The carrier of a driven pipe-turning wheel slides along a beam and has a gear case behind the wheel. This part is the carrier's rear foot on the beam, inside the case. Depths run back from the wheel's mid-plane, heights from its axis.

- Rail: flat from 54.5 to 67.5 mm depth, its top 53 mm below the axis. The part slides on it by hand, unloaded.
- Load on the rail: about 5.4 kN, close to one end under full torque.
- Around it: side plates 144 mm apart inside, a front plate whose rear face is at 51 mm, a rear plate whose front face is at 128 mm. The part is welded to all four.
- The rear plate takes about 1.5 kN sideways from the wheel's bearing. The 8 mm side plates alone would flex.
- Gear on the wheel's axis: 120 mm over its teeth at 90 to 126 mm depth, with a 68 mm hub from 60 to 90 mm.
- Greased steel rail, grinding dust about.
- One for each machine, 300 a year.

Two jobs fall in the same place: standing on the rail, and keeping the gear case from racking sideways. One U-shaped piece of 12 mm S355 does both, laser cut in one outline.

The strip across the front is 25 mm wide and 144 mm long, so it covers the whole width of the rail. Even if only the last 30 mm carried the load, the pressure would be 5,400 N / (30 x 13 mm) = 14 MPa, which greased steel on steel can take here, as it slides only unloaded.

From its ends two arms run back to the rear plate along the side plates. They lie flat, so they are stiff in just the direction in which the side plates are thin. Each tapers from 24 mm at the root to 4 mm at the tip, with a 10 mm radius in the corner.

The space between the arms is for the gear. Its teeth pass about 7 mm from them, and its hub turns 7 mm above the strip.

The model, in build123d:

```python
"""Case runner. It rides on the beam's rear rail; its arms take the wheel's side load out of the case's side plates.

y is the depth from the wheel's mid-plane; z = 0 is the middle of the thickness, 47 mm below the wheel's axis.
"""

from build123d import *

CARRIER_L = 160
CARRIER_SIDE = 51
RUNNER_T = 12
CASE_T = 8
CASE_X, CASE_Y = CARRIER_L / 2 - CASE_T, 128  # inner faces of the case's side plates and rear plate
YOKE_W, YOKE_ROOT, YOKE_TIP, YOKE_R = 25, 24, 4, 10  # the strip's width, and the arms that brace the side plates


def mirrored(half):
    """An outline from its right half."""
    return [*half, *[(-x, y) for x, y in reversed(half)]]


with BuildPart() as runner:
    with BuildSketch() as outline:
        Polygon(*mirrored([(CASE_X, CARRIER_SIDE), (CASE_X, CASE_Y), (CASE_X - YOKE_TIP, CASE_Y), (CASE_X - YOKE_ROOT, CARRIER_SIDE + YOKE_W)]), align=None)
        fillet(outline.vertices().group_by(Axis.Y)[1], YOKE_R)
    extrude(amount=RUNNER_T / 2, both=True)

result = runner.part
```
